Four of these gears share the last reduction stage of a powered knee, between a 27-tooth sun and a fixed 69-tooth ring, both of module 1 with a 25 degree pressure angle. Each turns 24 mm from the knee axis on a hardened 10 mm pin with two needle cages, 10 mm inside, 13 mm outside and 13 mm long, in a window 27 mm long and 27 mm wide. At the peak knee torque of 420 N m each of its two meshes carries 2.2 kN, rising to 3.2 kN when the brake holds its most; it runs slowly, in grease, and eight are needed a year.

Ring and sun settle the tooth count: (69 - 27)/2 = 21. The face is 26 mm wide, the length of the two needle cages, and nearly fills the window.

The pin takes both mesh forces, 4.4 kN at peak. The needles run straight in the gear's ground 13 mm bore. From bore to tooth root there are only 2.75 mm, and a separate bearing ring with a 1.5 mm wall would leave 1.25 mm.

That calls for a hard bore as well as hard teeth, so the gear is turned from 16MnCr5, hobbed on its bore, case-hardened and ground inside. Eight a year suit hobbing with a module 1 cutter of 25 degrees.

A 17 mm boss stands 0.35 mm beyond the teeth at each end, so the boss rubs on the window's wall and the teeth do not. It leaves 0.3 mm of end play.

CAD program (build123d, mm):

```python
"""Planet gear."""

import math
from build123d import *

LEAD_IN = 0.5
MODULE, PRESSURE_ANGLE, BACKLASH, TOOTH_ROOT_R = 1, 25, 0.06, 0.25  # each gear gives the backlash
PLANET_TEETH = 21
NEEDLE = (10, 13, 13)
GEAR_FLOAT = 0.5
PLANET_FACE = 2 * NEEDLE[2]
WINDOW_L = PLANET_FACE + 2 * GEAR_FLOAT
PLANET_L, PLANET_BOSS = WINDOW_L - 0.3, 17


def circle_of(pcd, angles):
    return [(pcd / 2 * math.cos(math.radians(a)), pcd / 2 * math.sin(math.radians(a))) for a in angles]


UP = (Align.CENTER, Align.CENTER, Align.MIN)


def at_radius(vertices, r):
    return [v for v in vertices if abs(math.hypot(v.X, v.Y) - r) < 0.01]


def toothed(teeth, root, tip, backlash):
    """Involute teeth between two radii, the first on +x."""
    pressure, pitch = math.radians(PRESSURE_ANGLE), 360 / teeth
    base = MODULE * teeth / 2 * math.cos(pressure)

    def half_angle(r):
        roll = math.acos(min(base / r, 1))
        return math.degrees((math.pi / 2 - backlash / MODULE) / teeth + math.tan(pressure) - pressure - math.tan(roll) + roll)

    start = max(root, base)
    radii = [root + (start - root) * k / 2 for k in range(2) if start > root] + [start + (tip - start) * k / 5 for k in range(6)]
    with BuildSketch() as wheel:
        with BuildLine():
            for k in range(teeth):
                rising, falling = ([circle_of(2 * r, [k * pitch + way * half_angle(r)])[0] for r in radii] for way in (-1, 1))
                Spline(*rising)
                RadiusArc(rising[-1], falling[-1], -tip)
                Spline(*falling)
                RadiusArc(falling[0], circle_of(2 * root, [(k + 1) * pitch - half_angle(root)])[0], -root)
        make_face()
    return wheel.sketch


def spur_gear(teeth):
    root = MODULE * (teeth / 2 - 1.25)
    with BuildSketch() as wheel:
        add(toothed(teeth, root, MODULE * (teeth / 2 + 1), BACKLASH))
        fillet(at_radius(wheel.vertices(), root), TOOTH_ROOT_R)
    return wheel.sketch


with BuildPart() as gear:
    extrude(Pos(0, 0, (PLANET_L - PLANET_FACE) / 2) * spur_gear(PLANET_TEETH), amount=PLANET_FACE, dir=(0, 0, 1))
    Cylinder(PLANET_BOSS / 2, PLANET_L, align=UP)
    Hole(NEEDLE[1] / 2)
    chamfer([e for e in gear.edges().filter_by(GeomType.CIRCLE) if abs(e.radius - NEEDLE[1] / 2) < 0.01], LEAD_IN)

result = gear.part
```
